On the rounded tail of a delivery robot, a removable panel carries the operator's controls and covers an opening in the steel skin. The skin is an arc of 200 mm outer radius, running from 6.3° to 47° above the horizontal and 414 mm wide. Its opening spans 176 mm either side of the middle, from 9.5° to 44°. M4 threads lie 189 mm either side at 11°, 26° and 41°. The panel takes an emergency stop with a 22 mm barrel and 40 mm head, and four fittings with 19 mm barrels: a push button and a key switch with 22 mm collars, a charging socket with a 26 mm one and an aerial with a 40 mm one. People press, plug and brush against it daily. 200 a year.

The panel should lie on the skin like a second layer, so I roll it to the same 200 mm radius from 2 mm S235. Holes and outline are laser-cut first; at 200 a year no press tool pays. It is 396 mm wide and runs from 6.3° to 46°, overlapping the opening by 22 mm at the sides and about 7 mm at the top.

The emergency stop sits in the middle in a 22.3 mm hole, where either hand finds it. ISO 13850 asks for a yellow background behind the red head, which the black panel alone wouldn't give. So a self-adhesive disc of yellow vinyl film, 60 mm across with a 22.3 mm hole, is stuck on after coating, under the stop's collar. The film follows the panel's curve, shows 10 mm wide all round the 40 mm head and stays 22 mm clear of the nearest other collar. The 19.3 mm holes keep neighbouring collars at least 20 mm apart, so a finger or a key has room. The charging socket stands alone on one side, so its cable hangs clear of the switches.

Six 5 mm screw holes give the M4 screws 0.5 mm of play each way for a welded skin. The outer edges are broken by 0.5 mm before black powder coating.

The model, in FreeCAD:

```python
"""Tail fascia. x runs across from the panel's middle, y from the robot's middle out to the tail, and z up from the floor.

The skin's arc has its centre at y = 640, z = 133.
"""

import math
import FreeCAD as App
import Part
from FreeCAD import Vector

WALL = 3
EDGE_BREAK = 0.5
SLOT_ROOF = 155
NOSE_R = 200
NOSE_Y = 640
NOSE_Z = 133
NOSE_FROM = math.degrees(math.asin((SLOT_ROOF - NOSE_Z) / NOSE_R))
PANEL = 2  # the panel's thickness
FASCIA_X, FASCIA_TO, FASCIA_HOLE = 198, 46, 5
FASCIA_SCREWS = [(x, angle) for x in (-189, 189) for angle in (11, 26, 41)]
STOP_AT = (0, 19)
STOP_HOLE = 22.3  # a yellow film disc, 60 across, is stuck round it after coating
BUTTON_ANGLE = 13.5
BUTTON_D = 19
TAIL_BUTTONS = [(60, BUTTON_ANGLE)]
SOCKET_AT = (-105, 22)
AERIAL_AT = (120, 28)
RELEASE_AT = (105, BUTTON_ANGLE)


def outward(angle):
    a = math.radians(angle)
    return Vector(0, math.cos(a), math.sin(a))


def on_nose(x, angle, radius):
    """A place on the skin's arc."""
    return Vector(x, NOSE_Y, NOSE_Z) + outward(angle) * radius


def nose_band(x, inner, outer, start, end):
    """The section of a rolled sheet on the skin's arc."""
    middle = (start + end) / 2
    a, b, c = [on_nose(x, angle, inner) for angle in (start, middle, end)]
    d, e, f = [on_nose(x, angle, outer) for angle in (end, middle, start)]
    return Part.Face(Part.Wire([
        Part.Arc(a, b, c).toShape(),
        Part.makeLine(c, d),
        Part.Arc(d, e, f).toShape(),
        Part.makeLine(f, a),
    ]))


holes = [(at, BUTTON_D + 0.3) for at in (*TAIL_BUTTONS, SOCKET_AT, AERIAL_AT, RELEASE_AT)]

panel = nose_band(-FASCIA_X, NOSE_R, NOSE_R + PANEL, NOSE_FROM, FASCIA_TO).extrude(Vector(2 * FASCIA_X, 0, 0))
# All the outside edges are broken, but not the rims of the holes
panel = panel.makeChamfer(EDGE_BREAK, panel.Edges)
for (x, angle), d in [*holes, (STOP_AT, STOP_HOLE), *[(at, FASCIA_HOLE) for at in FASCIA_SCREWS]]:
    panel = panel.cut(Part.makeCylinder(d / 2, 4 * WALL, on_nose(x, angle, NOSE_R - 2 * WALL), outward(angle)))

result = panel
Part.show(result)
```
